At the end away from the drive, a two-stage vane pump needs a cover that closes its 254 mm bore and carries the rear bearing, 500 times a year. Looking at the cover's inner face, with angles counter-clockwise from level about the bore's axis, the body's 326 mm flange has six M10 holes on a 290 mm circle from 7°, and a 5 mm oil gallery at radius 141, 165°, with a 6 x 2 mm O-ring sunk in the body round its mouth; the shaft ends 26 mm off centre at 150°, in a roller bearing of 62 x 16 mm that starts 15 mm behind the inner face, and a 72 mm metering ring fills the first 8 mm. The bearing loads the cover with up to 4.1 kN and the outside air with 5 kN, oil reaches 80 °C, and the cover must be shifted until the rotor clears the bore by 0.12 mm, keep that place, and come off for overhaul.

The shaft ends here, so a blind pocket needs no shaft seal. It is stepped: 72 mm for the metering ring, then 62 mm for the bearing, down to 31 mm. A 56 mm recess behind lets a puller hook the bearing's outer ring, and 11 mm of iron closes the hub. The bearing presses on its seat with 4,100 N / (62 × 16 mm) = 4 MPa.

The cover is cast in grey iron, with a 146 mm hub set off centre. Four ribs of 9 mm tie the hub to a 21 mm rim, so the web between can be 12 mm.

Oil has to cross from the gallery to the pocket. Its drilling runs 12.5 mm behind the inner face, deeper than the web is thick, so it has a round rib of 22 mm to itself.

The 11 mm bolt holes allow 0.5 mm of shift each way. Once the gap is set, two 8 mm dowel holes are reamed through cover and body together. Two further holes take jacking screws, and an O-ring groove surrounds the bore.

The model, in CadQuery:

```python
"""Low cover."""

import cadquery as cq
from math import cos, radians, sin, sqrt

SPOT_FACE = 1
BORE_D, ROTOR_D = 250, 198
OFFSET, SEAL_ANGLE = (BORE_D - ROTOR_D) / 2, 150
DOWEL_D = 8
END_D, END_T, END_WEB, END_RECESS_D = 320, 21, 12, 242
HUB_D = 146
LOW_HUB_H = 47
RIB_T, RIB_ANGLES = 9, (0, 90, 180, 270)
END_PCD, END_BOLT_START, BOLT_SEAT_D = 290, 7, 22
DOWEL_START, JACK_START, JACK_D = 31, 20, 8
OIL_ANGLE, OIL_RIB_T = 165, 22
GALLERY_R = 141  # where the oil way meets its gallery
OIL_D, OIL_TIP_D, OIL_DEPTH = 5, 4, 12.5
OIL_STEP, OIL_END = 102, 50  # radii at which the oil way narrows and ends
OIL_PLUG_D = 6
OIL_PLUG_DEPTH = 8.5
FEED_D = 3
BEARING_AT = 15  # from a cover's inner face
REAR_BEARING = (30, 62, 16, 37.5)
BEARING_SHOULDER, BEARING_RELIEF = 3, 5  # a puller hooks behind the rear bearing's outer ring
EDGE = 1
THROTTLE_D = 72
THROTTLE_L = 8
COVER_RING = (258, 3.55)
GROOVE_SHARE = 0.75
CLEARANCE = {5: 5.5, 6: 6.6, 8: 9, 10: 11}


def polar(r, angle):
    return r * cos(radians(angle)), r * sin(radians(angle))


HUB = polar(OFFSET, SEAL_ANGLE)


def outline(corners):
    """A polygon; a third number rounds its corner."""
    points = [cq.Vector(*corner[:2]) for corner in corners]
    sketch = cq.Sketch().face(cq.Wire.makePolygon(points, close=True))
    for corner in corners:
        if len(corner) == 3:
            nearest = cq.NearestToPointSelector((*corner[:2], 0))
            sketch = sketch.reset().vertices(nearest).fillet(corner[2])
    return sketch.reset()


def mirrored(half):
    """The corners of an outline that is symmetric about its second axis."""
    return half + [(-u, *rest) for u, *rest in reversed(half)]


def inside_corners(part):
    """The sharp inside edges of a casting."""
    solid = part.solids().val()
    edges = []
    for edge in solid.Edges():
        middle = edge.positionAt(0.5)
        normals = [face.normalAt(middle).normalized() for face in edge.ancestors(solid, "Face").Faces()]
        if len(normals) == 2 and normals[0].cross(normals[1]).Length > 0.5:
            # beside an inside edge there is metal, beside an outside edge there is air
            if solid.isInside(middle + (normals[0] - normals[1]) * 0.01):
                edges.append(edge)
    return edges


def turned(profile, centre=(0, 0)):
    """A profile of (radius, height) revolved about a vertical axis."""
    return (
        cq.Workplane("XZ", origin=(*centre, 0))
        .placeSketch(outline(profile))
        .revolve(360, (0, 0, 0), (0, 1, 0))
    )


def ring_groove(bore, cord):
    """A face groove that squeezes an O-ring by a quarter."""
    inner, outer = bore / 2 - 0.1, bore / 2 + round(1.35 * cord, 1)
    return cq.Workplane("XY").circle(outer).circle(inner).extrude(GROOVE_SHARE * cord)


def cover_rib(angle, thickness):
    """A rib that falls from the hub to the rim, with a round back and a filleted root."""
    turn, end, root, half = radians(angle - SEAL_ANGLE), END_RECESS_D / 2 + 3, END_WEB - 0.1, thickness / 2
    start = OFFSET * cos(turn) + sqrt((HUB_D / 2) ** 2 - (OFFSET * sin(turn)) ** 2) - 3
    high, low = LOW_HUB_H - 0.5, END_T - 1
    flank = [(half + 5, 1), (half + 5, root), (half + 0.4, root, 2.5), (half - 0.8, LOW_HUB_H)]
    side = [(start - 4, 1), (end, 1), (end, low), (start, high), (start - 4, LOW_HUB_H - 16)]
    side_view = cq.Workplane("XZ", origin=(0, thickness, 0)).placeSketch(outline(side)).extrude(2 * thickness)
    return (
        cq.Workplane("YZ", origin=(start - 8, 0, 0))
        .placeSketch(outline(mirrored(flank)))
        .extrude(end - start + 13)
        .intersect(side_view)
        .edges()
        .filter(lambda edge: abs(edge.Center().z - (high + low) / 2) < 0.01)
        .fillet(half - 1.5)
        .rotate((0, 0, 0), (0, 0, 1), angle)
    )


def cover_casting():
    """An end cover: a rim, an eccentric hub, four thin ribs, and a round one for the oil way."""
    r, recess, hub = END_D / 2, END_RECESS_D / 2, HUB_D / 2
    cover = turned([(0, 0), (r + 0.3, 0), (r - 0.3, END_T, 2.5), (recess + 0.5, END_T, 2), (recess - 0.5, END_WEB, 4), (0, END_WEB)])
    cover = cover.union(
        turned([(0, END_WEB - 1), (hub + 8, END_WEB - 1), (hub + 8, END_WEB), (hub + 1.5, END_WEB, 4), (hub, LOW_HUB_H, 2.5), (0, LOW_HUB_H)], HUB)
    )
    for angle in RIB_ANGLES:
        cover = cover.union(cover_rib(angle, RIB_T))
    cover = cover.union(cover_rib(OIL_ANGLE, OIL_RIB_T))
    return cover.newObject(inside_corners(cover)).fillet(1.5)


def oil_way():
    """The stepped radial bore with its plug seat, and the feed from the ground face."""
    plug_seat = END_D / 2 - OIL_PLUG_DEPTH
    way = [
        (0, OIL_END),
        (OIL_TIP_D / 2, OIL_END),
        (OIL_TIP_D / 2, OIL_STEP - 0.3),
        (OIL_D / 2, OIL_STEP),
        (OIL_D / 2, plug_seat),
        (OIL_PLUG_D / 2, plug_seat),
        (OIL_PLUG_D / 2, END_D / 2 + 1),
        (0, END_D / 2 + 1),
    ]
    feed = cq.Workplane("XY").center(*polar(GALLERY_R, OIL_ANGLE)).circle(FEED_D / 2).extrude(OIL_DEPTH)
    return (
        turned(way)
        .rotate((0, 0, 0), (0, 1, 0), 90)
        .rotate((0, 0, 0), (0, 0, 1), OIL_ANGLE)
        .translate((0, 0, OIL_DEPTH))
        .union(feed)
    )


def end_cover():
    """The ground face lies on z = 0."""
    return (
        cover_casting()
        .cut(oil_way())
        .cut(ring_groove(*COVER_RING))
        .copyWorkplane(cq.Workplane("XY", origin=(0, 0, END_T)))
        .polarArray(END_PCD / 2, END_BOLT_START, 360, 6)
        .cboreHole(CLEARANCE[10], BOLT_SEAT_D, SPOT_FACE)
        .polarArray(END_PCD / 2, DOWEL_START, 360, 2)
        .hole(DOWEL_D)
        .polarArray(END_PCD / 2, JACK_START, 360, 2)
        .hole(JACK_D)  # tapped, for jacking screws
    )


def low_cover_bore():
    """The stepped blind seat of the throttle ring and the roller bearing's outer ring"""
    mouth, r, seat = THROTTLE_D / 2, REAR_BEARING[1] / 2, BEARING_AT + REAR_BEARING[2]
    relief = [(r - BEARING_SHOULDER, seat), (r - BEARING_SHOULDER, seat + BEARING_RELIEF), (0, seat + BEARING_RELIEF)]
    return [(mouth + EDGE / 2, 0), (mouth, EDGE), (mouth, THROTTLE_L), (r + EDGE / 2, THROTTLE_L), (r, THROTTLE_L + EDGE), (r, seat), *relief]


cover = end_cover().cut(turned([(0, 0), *low_cover_bore()], HUB))

result = cover.mirror("XY")
```
